A stepper motor drives a worm by a toothed belt in a robot's aiming gear, and this part carries the motor on the worm's bracket and keeps the worm's bearing in. Seen on the bracket's end face, with the worm's axis as origin and x toward the motor, the face spans x = -29 to 15 and y = ±15 mm, with M3 threads at (10.5, 10.5), (-16, 0.5) and (-23, 10.5); the bearing's outer ring is 22 mm across and, with its shim, flush with the face. The motor is 42 mm square with a 22 mm pilot and four M3 on a 31 mm square; it stands beside the bracket at x = 48.4 and must move 2 mm inward and 1 mm outward to fit and tighten the belt. The worm's pulley starts 5.5 mm off the face and reaches over two of those screws; the worm thrusts with up to 1,700 N, and 400 are needed a year.

Everything lies in one plane, so a flat plate does it, laser-cut from sheet with no bend and no milling.

The pulley sets the thickness. A 3 mm plate with button-head M3 screws stands 4.65 mm off the face, under the pulley at 5.5; a 4 mm plate would put the heads at 5.65 and touch it.

An 18 mm hole lets the worm's shaft through and leaves a 2 mm ledge over the bearing's outer ring, which takes the thrust. The axis lies 6 mm outside the line of the two nearest screws, so the thrust bends the plate. Between those screws the shaft's hole and their own leave only 12 mm of it: 1,700 × 6 / (12 × 3² / 6) = 567 MPa, twice the 275 MPa that 6061-T6 bears. In 6061 the plate would yield and let the worm shift, so it is cut from 3 mm S700MC steel, which bears 700 MPa, and zinc-plated against rust. It weighs 63 g, 41 more than in aluminium.

At the motor the plate widens from 30 to 42 mm. The pilot hole and the four screw holes are slots with 3 mm of travel, from 2 mm inside the nominal centre distance to 1 mm beyond it. The motor slides in to slip the belt on, and out to tension it.

CAD program (FreeCAD, mm):

```python
"""Motor plate. Holds the near bearing in and carries the motor; x runs from the worm to the motor."""

import math

import FreeCAD as App
import Part
from FreeCAD import Vector

CLEAR = {2.5: 2.9, 3: 3.4, 4: 4.5, 5: 5.5, 6: 6.6, 8: 9}  # clearance holes


def grid(across_x, across_y, x=0, y=0):
    """The four corners of a hole pattern."""
    return [(x + i * across_x / 2, y + j * across_y / 2) for i in (-1, 1) for j in (-1, 1)]


def symmetric(half):
    """A closed outline from its half on +y."""
    return [*half, *[(x, -y, *r) for x, y, *r in reversed(half)]]


def outline(corners):
    """A face through corners (x, y, radius)."""
    points = [Vector(x, y, 0) for x, y, radius in corners]
    arcs = []
    for i, (x, y, radius) in enumerate(corners):
        corner = points[i]
        back = (points[i - 1] - corner).normalize()
        ahead = (points[(i + 1) % len(points)] - corner).normalize()
        half_angle = back.getAngle(ahead) / 2
        setback = radius / math.tan(half_angle)
        middle = corner + (back + ahead).normalize() * (radius / math.sin(half_angle) - radius)
        arcs.append((corner + back * setback, middle, corner + ahead * setback))
    edges = []
    for arc, following in zip(arcs, [*arcs[1:], arcs[0]]):
        edges.append(Part.Arc(*arc).toShape())
        edges.append(Part.LineSegment(arc[2], following[0]).toShape())
    return Part.Face(Part.Wire(edges))


def slot(x, y, length, d, height):
    """A slot along x, its length between the end centres."""
    r = d / 2
    x1, x2 = x - length / 2, x + length / 2
    wire = Part.Wire([
        Part.LineSegment(Vector(x1, y - r, 0), Vector(x2, y - r, 0)).toShape(),
        Part.Arc(Vector(x2, y - r, 0), Vector(x2 + r, y, 0), Vector(x2, y + r, 0)).toShape(),
        Part.LineSegment(Vector(x2, y + r, 0), Vector(x1, y + r, 0)).toShape(),
        Part.Arc(Vector(x1, y + r, 0), Vector(x1 - r, y, 0), Vector(x1, y - r, 0)).toShape(),
    ])
    return Part.Face(wire).extrude(Vector(0, 0, height))


def moved_to(at, points):
    return [(at[0] + x, at[1] + y) for x, y in points]


CARRIER_Z = -29
CARRIER_R = 15
MOTOR_PLATE_SCREWS = [(10.5, -23), (10.5, 10.5), (0.5, -16)]  # the plate's y and x, in that order, from the worm's axis
BELT_CENTRES = 48.4
BELT_TAKE_UP = (-2, 1)  # the motor slides in slots
MOTOR_W = 42
MOTOR_PLATE_T = 3  # S700MC steel, zinc-plated: the worm's thrust would bend aluminium
MOTOR_HOLES = grid(31, 31)
MOTOR_PLATE = symmetric([(CARRIER_Z + 1, CARRIER_R, 2), (CARRIER_R + 2, CARRIER_R, 3), (BELT_CENTRES - MOTOR_W / 2, MOTOR_W / 2, 3), (BELT_CENTRES + MOTOR_W / 2, MOTOR_W / 2, 4)])
MOTOR_PLATE_HOLES = [(z, x) for x, z in MOTOR_PLATE_SCREWS] + moved_to((BELT_CENTRES, 0), MOTOR_HOLES)

plate = outline(MOTOR_PLATE).extrude(Vector(0, 0, MOTOR_PLATE_T))
holes = [Part.makeCylinder(9, MOTOR_PLATE_T)]
for x, y in MOTOR_PLATE_HOLES[:3]:
    holes.append(Part.makeCylinder(CLEAR[3] / 2, MOTOR_PLATE_T, Vector(x, y, 0)))
for d, points in ((22.4, [(BELT_CENTRES, 0)]), (CLEAR[3], MOTOR_PLATE_HOLES[3:])):
    for x, y in moved_to((sum(BELT_TAKE_UP) / 2, 0), points):
        holes.append(slot(x, y, BELT_TAKE_UP[1] - BELT_TAKE_UP[0], d, MOTOR_PLATE_T))

result = plate.cut(holes)
Part.show(result)
```
